- A pair of these, 70 mm apart, forms the head of a telescopic boom that carries 380 kg of glass.
- Datum: tilt pin centre; x back along the boom, z up.
- Pins: tilt 25 mm at (0, 0); rocker 20 mm at (128, 35); tilt actuator's foot 20 mm at (780, 202); telescope rod 16 mm at (363, −28).
- Also an M8 screw for the tilt pin's keeper at (50, 0) and an M5 cable clip at (450, 194).
- Inner boom: 70 mm square tube between the pair, z 45 to 115, starting at x 230 to 300.
- Keep clear, boom run in: the outer boom's mouth, whose front edge runs from (293, 27) to (355, 133); fittings on its top up to z 148; an eye from x 905.
- Loads per pair: tilt actuator 20 kN, nearly along x, on the line from its foot to the rocker's tip at about (110, 244); telescope 7 kN; pane 3.73 kN, 380 mm ahead of the tilt pin.
- Site dust and rain. 400 a year.

The pins lie in front of, above and below a mouth that the plate may not touch. So the plate becomes a fork: a nose at the tilt pin, a long tail above the outer boom and a short one below. A laser cuts that from 8 mm S355 as easily as a rectangle. It is welded to the inner tube's side, and the pin holes are reamed in line with its partner afterwards.

The notch follows the mouth's slope about 6 mm ahead of it. The upper tail starts at z 155, clear of the fittings, and is 75 mm deep.

That tail is the weak place. Each plate takes 10 kN, and where the tail joins the nose the push runs about 39 mm off the middle of a 72 mm section. Bending gives 57 MPa and direct load 17, together about 74 MPa. A 25 mm radius eases the inner corner. The nose has a 55 mm radius round the tilt pin.

CAD program (CadQuery, mm):

```python
"""Head cheek. The origin is the boom's pivot, so the tilt pin, the brief's datum, is at (-1240, 80). The sketch's y is the brief's z."""

from math import cos, radians, sin
import cadquery as cq

CHEEK_T = 8
PIN_D = 16
LINK_PIN_D = 20
HEAD_PIN_D = 25
REACH_PIN = (-877, 52)
TILT_PIN = (-1240, 80)
NOSE_R = 55
CHEEK_OUTLINE = [(TILT_PIN[0], 25), (-850, 25, 20), (-850, 80, 20), (-958, 98, 6), (-880, 235, 25), (-432, 235, 15), (-432, 310, 15), (-885, 310, 200),
                 (TILT_PIN[0] - NOSE_R * sin(radians(25)), TILT_PIN[1] + NOSE_R * cos(radians(25)))]
TILT_FOOT, ROCKER_PIN = (-460, 282), (-1112, 115)
KEEPER_L = 50
CHEEK_TIES = [(-790, 274)]


def outline(corners):
    """A polygon with its corners rounded."""
    points = [c[:2] for c in corners]
    sketch = cq.Sketch().polygon(points + points[:1])
    for x, y, *radius in corners:
        if radius:
            sketch = sketch.vertices(cq.selectors.NearestToPointSelector((x, y, 0))).fillet(radius[0]).reset()
    return sketch


cheek = (
    cq.Workplane("XY")
    .placeSketch(outline(CHEEK_OUTLINE))
    .extrude(CHEEK_T)
    .union(cq.Workplane("XY").moveTo(*TILT_PIN).circle(NOSE_R).extrude(CHEEK_T))
)

holes = (
    cq.Workplane("XY")
    .pushPoints([TILT_PIN]).circle(HEAD_PIN_D / 2).extrude(CHEEK_T)
    .pushPoints([ROCKER_PIN, TILT_FOOT]).circle(LINK_PIN_D / 2).extrude(CHEEK_T)
    .pushPoints([REACH_PIN]).circle(PIN_D / 2).extrude(CHEEK_T)
    .pushPoints([(TILT_PIN[0] + KEEPER_L, TILT_PIN[1])]).circle(8 / 2).extrude(CHEEK_T)
    .pushPoints(CHEEK_TIES).circle(5 / 2).extrude(CHEEK_T)
)

result = cheek.cut(holes)
```
